Inside the clear left leg of a 48 g toy dinosaur stands a glowing bone whose bare toes reach out of the shoe and keep the toy from falling on its nose; its centre of mass lies about 10 mm ahead of the hip and 48 mm up, and it must stand on a 5 degree slope. With the datum on the floor under the hip, in the leg's seam plane (x to the tail, y up, z out, in mm), the skins hold the bone at (0, 40.5) between faces at z = 3.1 and -1.3, each with a 1.85 pin, pass a tapered pin, at most 1.9 across, through it at (-4.4, 27.8), where the inner skin backs it at z = -1.3 again, and press studs to z = 2.0 at (-4.2, 30.6) and (5.2, 11.6). The shoe is 12 wide inside and its sole, 1.2 thick, begins at x = -7.4 and lies flat to x = 0.5, from where its underside rises through (8, 1.1) toward (16, 3); the skins carry any press on the back, so the toes take only the toy's own weight, and 200,000 legs a year need 100,000 of this hand.

Standing on the slope needs toes at least 48 x tan 5° = 4.2 mm ahead of the centre of mass. The longest toe ends at x = -18.2, about 8 mm ahead.

The piece is moulded in phosphorescent ABS. Its shank is a flat, rounded bar, 2.0 mm thick outside the seam plane and 1.3 mm inside, so it fills the space between the knee's stud and the inner skin. At the ankle the inner skin lies farther in, and there the shoe keeps the bone from moving that way. Two round lobes form the head of the thigh bone, and the larger rises to the hip's post at 3.1 mm. The hip hole is 2.0 mm and locates the bone; the knee hole is 2.3 mm, so the skin's pin passes freely.

Three toes, each 4.7 mm wide, stand on the floor. Behind them the underside steps up to 1.6 mm and then follows the sole's rise, 0.4 mm clear of it. The foot is cored from below, which avoids a thick lump that would sink. Webs fill the toe clefts where they would be narrower than 0.8 mm, since steel that thin would not last.

The model, in CadQuery:

```python
"""Leg bone left."""

import math
import cadquery as cq

WALL = 1.2
GAP = 0.3  # bone to skin
DRAFT = math.tan(math.radians(1))
LEAN = math.tan(math.radians(3))  # draft of the sculpted faces at their parting line
LEAD = 0.3  # lead-in of pins and holes
PLAY = 0.15  # the hip's pins are this much under PIN_D, and the knee hole is this much over it all round
PIN_D = 2.0
PAST = 0.5  # the foot's core starts this far under the floor, and the lobes this far outside the seam plane
HIP = (0, 40.5)
SIDE_PLAY = 0.1  # added to the gap over the sole
SOLE = [(-20, 0), (0.5, 0), (8, 1.1), (16, 3)]
SOLE_FRONT = -7.4
KNEE_CLICK = (-4.4, 27.8)  # place of the outer skin's snap pin through the bone
SHANK = [(-0.6, 44.3), (2.2, 43.4), (4.3, 43.5), (5.6, 41.2), (4.8, 38.6), (2.8, 37.2), (0.5, 33.5), (-0.9, 29.6), (-0.4, 26.2), (2.3, 23.4), (5.5, 22),
         (8.2, 20.8), (8.6, 18), (7.2, 14.8), (7.2, 11), (7, 8.6), (5, 8), (3.2, 8.8), (3.1, 12.5), (3.1, 17), (0, 20.6), (-4.5, 24.5), (-7.4, 28), (-5.6, 32.2),
         (-3.7, 37), (-4.2, 40.5), (-3.2, 43.2)]
SHANK_OUT, SHANK_IN, SHANK_EDGE = 2.0, 1.3, 0.9  # thickness each side of the parting plane, and rounding
LOBE_HIGH, LOBE_EDGE = 3.1, 1.2
LOBES = [((-0.5, 40.6), 6.6, LOBE_HIGH), ((3, 40.8), 4.4, 2.8)]  # head of the thigh bone: centre, diameter, height
INSTEP = [(-8.5, 0), (-7.3, -4.4, -7.3, 4.4, 9, 0.78), (-4, -5.8, -4, 5.8, 11, 0.84), (4, -4.7, 4, 4.7, 10.4, 0.82), (9.9, -3, 9.9, 3, 8.6, 0.75), (12, 0)]
FOOT_CORE = [(-14.3, 0), (-12.6, -1.7, -12.6, 1.7, 4, 0.62), (-8, -2.8, -8, 2.8, 6.2, 0.7), (-2, -2.7, -2, 2.7, 8.1, 0.74), (4, -1.8, 4, 1.8, 7.5, 0.74),
             (7, -1.1, 7, 1.1, 6, 0.7), (8, 0)]
TOES, TOE_W = [(-18.2, -3.2, 10.1), (-17, 0, 10.8), (-14, 3.2, 9.4)], 4.7  # tip, side, height
TOE_ROOT = -3.5  # the toes grow as far back as this
TOE_WEBS, TOE_WEB_W = [(-16.6, -1.6, 9.7), (-13.6, 1.6, 9.2)], 2.6  # they fill the clefts where these would be narrower than 0.8


def running(steps):
    """The running total of the steps, from 0."""
    marks = [0.0]
    for step in steps:
        marks.append(marks[-1] + step)
    return marks


def closed_course(points, steps):
    """Point and direction along a smooth closed curve; steps are the runs from each point to the next."""
    curve, lap = cq.Edge.makeSpline(points * 3 + points[:1], parameters=running(steps * 3)), sum(steps)
    return lambda t: (curve.positionAt(lap + t, mode="parameter"), curve.tangentAt(lap + t, mode="parameter"))


def inward(points):
    """Turns a direction along this outline into the unit normal that points into it."""
    turn = math.copysign(1, sum(p.cross(q).z for p, q in zip(points, points[1:] + points[:1])))
    return lambda way: cq.Vector(-way.y, way.x, 0).normalized() * turn


def arch(a, b, high, full, foot):
    """A section from rim a over to rim b. Fullness 0.55 is an ellipse, 0.85 nearly square."""
    a, b, up = cq.Vector(a.x, a.y, foot), cq.Vector(b.x, b.y, foot), cq.Vector(0, 0, high - foot)
    half = (b - a) * 0.5
    lean = half * min(LEAN * full * up.z / half.Length, (1 - full) * 0.8)
    tangents = [(lean + up * full) * 3, half * (3 * full), (lean - up * full) * 3]
    return cq.Edge.makeSpline([a, a + half + up, b], tangents=tangents, parameters=[0, 1, 2], scale=False)


def pod(rows, foot=0.0):
    """A rounded body that stands on Z = foot, lofted from tip to tip."""
    first, *inner, last = rows
    rim = [cq.Vector(*first, 0), *(cq.Vector(r[0], r[1], r[4]) for r in inner), cq.Vector(*last, 0), *(cq.Vector(r[2], r[3], -r[4]) for r in inner[::-1])]
    gaps = [(q - p).Length for p, q in zip(rim, rim[1:] + rim[:1])]
    steps = [(g + h) / 2 for g, h in zip(gaps, gaps[::-1])]
    course = closed_course(rim, steps)
    marks, fulls = running(steps), [r[5] for r in (inner[0], *inner, inner[-1])]
    stations = [(marks[k] + steps[k] * j / 3, fulls[k] + (fulls[k + 1] - fulls[k]) * j / 3) for k in range(len(rows) - 1) for j in range(3)]
    sections = []
    for t, full in [(steps[0] / 9, fulls[0]), *stations[1:], (marks[len(rows) - 1] - steps[len(rows) - 2] / 9, fulls[-1])]:
        a, b = course(t)[0], course(-t)[0]
        sections.append(cq.Wire.assembleEdges([arch(a, b, a.z, full, foot)]))
    hide = next(face for face in cq.Solid.makeLoft(sections).Faces() if face.geomType() == "BSPLINE")
    *rims, tip_a, tip_b = sorted(hide.Edges(), key=lambda edge: edge.positionAt(0.5).z)
    chords = [cq.Edge.makeLine(tip.startPoint(), tip.endPoint()) for tip in (tip_a, tip_b)]
    loops = [[tip_a, chords[0]], [tip_b, chords[1]], rims + chords]
    flats = [cq.Face.makeFromWires(cq.Wire.assembleEdges(loop)) for loop in loops]
    return cq.Solid.makeSolid(cq.Shell.makeShell([hide, *flats])).fix()


def slab(outline, high, edge, foot=0.0, levels=6):
    """A flat-topped body with a rounded edge, on a smooth outline."""
    rim = [cq.Vector(x, y, 0) for x, y in outline]
    steps = [(q - p).Length for p, q in zip(rim, rim[1:] + rim[:1])]
    course, normal = closed_course(rim, steps), inward(rim)
    marks = [m + s * f for m, s in zip(running(steps), steps) for f in (0, 0.5)]
    rise, contours = high - foot, []
    for t in (k / levels for k in range(levels + 1)):
        z = foot + rise * t * (1.9 - 0.9 * t)
        points = [cq.Vector(p.x, p.y, z) + normal(way) * (1.5 * DRAFT * (z - foot) + edge * t ** 3) for p, way in map(course, marks)]
        contours.append(cq.Wire.assembleEdges([cq.Edge.makeSpline(points, periodic=True, parameters=[*marks, sum(steps)])]))
    return cq.Solid.makeLoft(contours)


def oval(centre, width):
    """The outline of a round lobe."""
    angles = [math.radians(a) for a in range(-72, 288, 36)]
    return [(centre[0] + width / 2 * math.cos(a), centre[1] + width / 2 * math.sin(a)) for a in angles]


def turned(*profile):
    """A body of revolution about Z, from points of (radius, Z)."""
    points = [(0, profile[0][1]), *profile, (0, profile[-1][1])]
    return cq.Workplane("XZ").polyline(points).close().revolve(360, (0, 0, 0), (0, 1, 0))


UPRIGHT = cq.Location(cq.Plane(origin=(0, 0, 0), xDir=(1, 0, 0), normal=(0, 1, 0)))


def toe(tip, side, high, width=TOE_W):
    """Rows of one toe."""
    rows = [(tip + 0.8, 0.62, 0.47), (tip + 3.3, 0.9, 0.78), ((tip + 3.3 + TOE_ROOT) / 2, 0.97, 0.95), (TOE_ROOT, 1, 1), (TOE_ROOT + 3, 0.6, 0.7)]
    return [(tip, -side), *((x, -side - width / 2 * wide, x, -side + width / 2 * wide, high * part, 0.66) for x, wide, part in rows), (TOE_ROOT + 4.2, -side)]


def leg_bone_outside():
    bone = cq.Workplane(obj=pod(INSTEP).moved(UPRIGHT))
    for digit in TOES:
        bone = bone.union(cq.Workplane(obj=pod(toe(*digit)).moved(UPRIGHT)))
    for web in TOE_WEBS:
        bone = bone.union(cq.Workplane(obj=pod(toe(*web, TOE_WEB_W)).moved(UPRIGHT)))
    shank = cq.Workplane(obj=slab(SHANK, SHANK_OUT, SHANK_EDGE)).add(slab(SHANK, SHANK_IN, SHANK_EDGE).mirror("XY"))
    bone = bone.union(shank)
    for at, d, high in LOBES:
        bone = bone.union(cq.Workplane(obj=slab(oval(at, d), high, LOBE_EDGE, foot=PAST)))
    for at, face, r in ((HIP, LOBE_HIGH, PIN_D / 2), (KNEE_CLICK, SHANK_OUT, PIN_D / 2 + PLAY)):
        hole = turned((r + LEAD, face + PLAY), (r, face - PLAY), (r, PLAY - SHANK_IN), (r + LEAD, -SHANK_IN - PLAY))
        bone = bone.cut(hole.translate((*at, 0)))
    return bone


def under_foot():
    """The hollow of the foot, and the step that clears the skin's sole."""
    step = [(SOLE_FRONT - GAP, 0), *SOLE[1:]]
    hollow = (
        cq.Workplane("XY")
        .polyline([*step, (step[-1][0], -3), (step[0][0], -3)])
        .close()
        .extrude(8, both=True)
        .translate((0, WALL + GAP + SIDE_PLAY, 0))
    )
    return hollow.union(cq.Workplane(obj=pod(FOOT_CORE, foot=-PAST).moved(UPRIGHT)))


result = leg_bone_outside().cut(under_foot())
```
